- Lid of a small gearbox that drives a floor brush; keeps hair and grit out and supports two shafts.
- Datum: the motor shaft; x along the row of shafts; z = 0 on the case's rim, positive outward.
- Case opening: tangents round circles of 12.5 mm radius at x = 0, 15.8 at 19.2 and 14.2 at 37.6. Its wall is 2 mm thick.
- Screws, 2.6 mm countersunk, at (6, ±16.8) and (32, ±17.9).
- A fixed 2 mm gear pin at x = 19.2 ends at z = 0.
- The output gear at x = 37.6 has a 3 mm journal that ends at z = 0.5 and turns at 1,250 rpm.
- Both gears end at z = −2.
- Side load at each shaft: up to 10 N.
- The next wall is at z = 2.8.
- Yearly need: 100,000.

With 2.8 mm to the next wall, a flat 2 mm plate fits. Glass-filled nylon keeps it stiff, and injection moulding forms the shaft seats in the same shot.

The shaft centres must agree with the case, so a rim 1 mm deep enters the opening with 0.1 mm of play. It locates the lid before the screws do, and makes a bend in the gap that dust must pass.

Two bosses reach inward to 0.2 mm from the gears and so limit their end play. The one at x = 19.2 has a blind 2.1 mm hole with a lead-in, so the pin finds its way when the lid goes on. The one at x = 37.6 has a 3.15 mm hole for the turning journal. At 10 N the pressure there is 10 / (3 × 1.9) = 1.8 MPa. The journal slides at π × 3 × 1,250 / 60 = 196 mm/s, which makes 1.8 × 0.196 = 0.35 MPa m/s. On a steel shaft, dry nylon bears only about 0.1, greased nylon about 0.5, so this hole must get a dab of grease before the lid goes on. But the journal is nylon too, like its gear, and leads off little heat, so both limits are lower here. Whether grease is enough at 10 N is still open: a life run of the greased gearbox must show it. Both holes are closed outside, by at least 1 mm, so no hair reaches the shafts. The four screw heads sink flush.

The model, in build123d:

```python
"""Roller gear cover. Here z starts at the outer face of the case's floor, so the case's rim, the brief's z = 0, lies at z = 15."""

from math import acos, cos, radians, sin, tan
from build123d import *

DRAFT = 0.6
WALL = 2.0
PLAY = 0.2
CLEAR = 2.9
BOSS_D = 6.0
SINK_D = 5.2  # countersink
LEAD_IN = 0.4
WHEEL_STAGES = [(0.5, 12, 32), (0.5, 15, 41), (0.6, 14, 42), (0.8, 12, 34)]  # module, pinion, wheel
ROLLER_STAGES = [(0.6, 16, 48), (0.8, 14, 32)]
WHEEL_SHAFTS, ROLLER_SHAFTS = ([sum(m * (a + b) / 2 for m, a, b in stages[:k]) for k in range(len(stages) + 1)] for stages in (WHEEL_STAGES, ROLLER_STAGES))
CASE_H = 15
GEAR_Z = (3.2, 13)
PIN_D = 2
ROLLER_CASE = list(zip(ROLLER_SHAFTS, (12.5, 15.8, 14.2)))
ROLLER_LUGS = [(x, s * y) for x, y in ((6, 16.8), (32, 17.9)) for s in (-1, 1)]
CUT = Mode.SUBTRACT
SIDES = (-1, 1)
ORIGIN = (0, 0)


def outline(points):
    """A closed sketch through the points; a third number rounds that corner."""
    with BuildSketch() as sketch:
        Polygon(*[point[:2] for point in points], align=None)
        for point in points:
            if len(point) == 3 and point[2]:
                fillet(sketch.vertices().sort_by_distance((point[0], point[1], 0))[0], point[2])
    return sketch.sketch


def wrapped(circles, more=0):
    """The sketch that a taut band makes round circles (x, radius) on the x axis."""
    circles = [(x, r + more) for x, r in circles]
    touch = []
    for (x0, r0), (x1, r1) in zip(circles, circles[1:]):
        turn = acos((r0 - r1) / (x1 - x0))
        touch += [(x0 + r0 * cos(turn), r0 * sin(turn)), (x1 + r1 * cos(turn), r1 * sin(turn))]
    with BuildSketch() as sketch:
        with BuildLine():
            for s in SIDES:
                side = [(x, s * y) for x, y in touch]
                for a, b in zip(side[::2], side[1::2]):
                    Line(a, b)
                for a, b, (_, r) in zip(side[1::2], side[2::2], circles[1:]):
                    RadiusArc(a, b, s * r)
            for (x, y), tip in ((touch[0], circles[0][0] - circles[0][1]), (touch[-1], sum(circles[-1]))):
                ThreePointArc((x, y), (tip, 0), (x, -y))
        make_face()
    return sketch.sketch


def prism(sketch, start, end, lean=DRAFT, on=Plane.XY):
    """The sketch extruded from start to end; its sides lean in by lean degrees, or flare if that is negative."""
    way = on.z_dir * (1 if end > start else -1)
    with BuildPart() as part:
        extrude(on.offset(start) * sketch, amount=abs(end - start), dir=way)
        if lean:
            ends = part.faces().filter_by(on)
            draft([face for face in part.faces() if face not in ends], Plane(on.offset(start).origin, z_dir=way), lean)
    return part.part.solid()


def turned(profile, at=ORIGIN, on=Plane.XY):
    """A profile of (radius, height) revolved about the plane's normal through at."""
    with BuildPart() as part:
        revolve(Plane.XZ * outline(profile).face(), axis=Axis.Z)
    return part.part.solid().moved(on.location * Location(at))


def peg(at, d, start, end, lean=DRAFT, on=Plane.XY):
    tip = d / 2 - abs(end - start) * tan(radians(lean))
    return turned([(0, start), (d / 2, start), (tip, end), (0, end)], at, on)


def bore(at, d, start, end, on=Plane.XY):
    return peg(at, d, start, end, 0, on)


def led_bore(at, d, mouth, floor, chamfer=LEAD_IN):
    """A bore with a lead-in at its mouth."""
    return turned([(0, mouth), (d / 2 + chamfer, mouth), (d / 2, mouth + (chamfer if floor > mouth else -chamfer)), (d / 2, floor), (0, floor)], at)


def sunk_hole(at, face, far):
    """A countersunk clearance hole from the face to the far side."""
    cone = (SINK_D - CLEAR) / 2 * (1 if far > face else -1)
    return turned([(0, face), (SINK_D / 2, face), (CLEAR / 2, face + cone), (CLEAR / 2, far), (0, far)], at)


def gear_cover(circles, lugs, pins):
    with BuildPart() as part:
        add([prism(wrapped(circles, WALL), CASE_H, CASE_H + WALL, 0), *[bore(at, BOSS_D + 0.4, CASE_H, CASE_H + WALL) for at in lugs]])
        add(prism(wrapped(circles, -0.1), CASE_H, CASE_H - 1, 10))
        add(prism(wrapped(circles, -1.5), CASE_H, CASE_H - 1, -10), mode=CUT)
        add([peg((x, 0), 5.4, CASE_H, GEAR_Z[1] + PLAY) for x in pins])
        add([*[led_bore((x, 0), PIN_D + 0.1, GEAR_Z[1] + PLAY, CASE_H + PLAY) for x in pins], *[sunk_hole(at, CASE_H + WALL, CASE_H) for at in lugs]], mode=CUT)
    return part.part


output = (ROLLER_SHAFTS[-1], 0)
with BuildPart() as part:
    add(gear_cover(ROLLER_CASE, ROLLER_LUGS, ROLLER_SHAFTS[1:-1]))
    add(peg(output, 6.4, CASE_H, GEAR_Z[1] + PLAY))
    add(led_bore(output, 3.15, GEAR_Z[1] + PLAY, CASE_H + 1), mode=CUT)

result = part.part
```
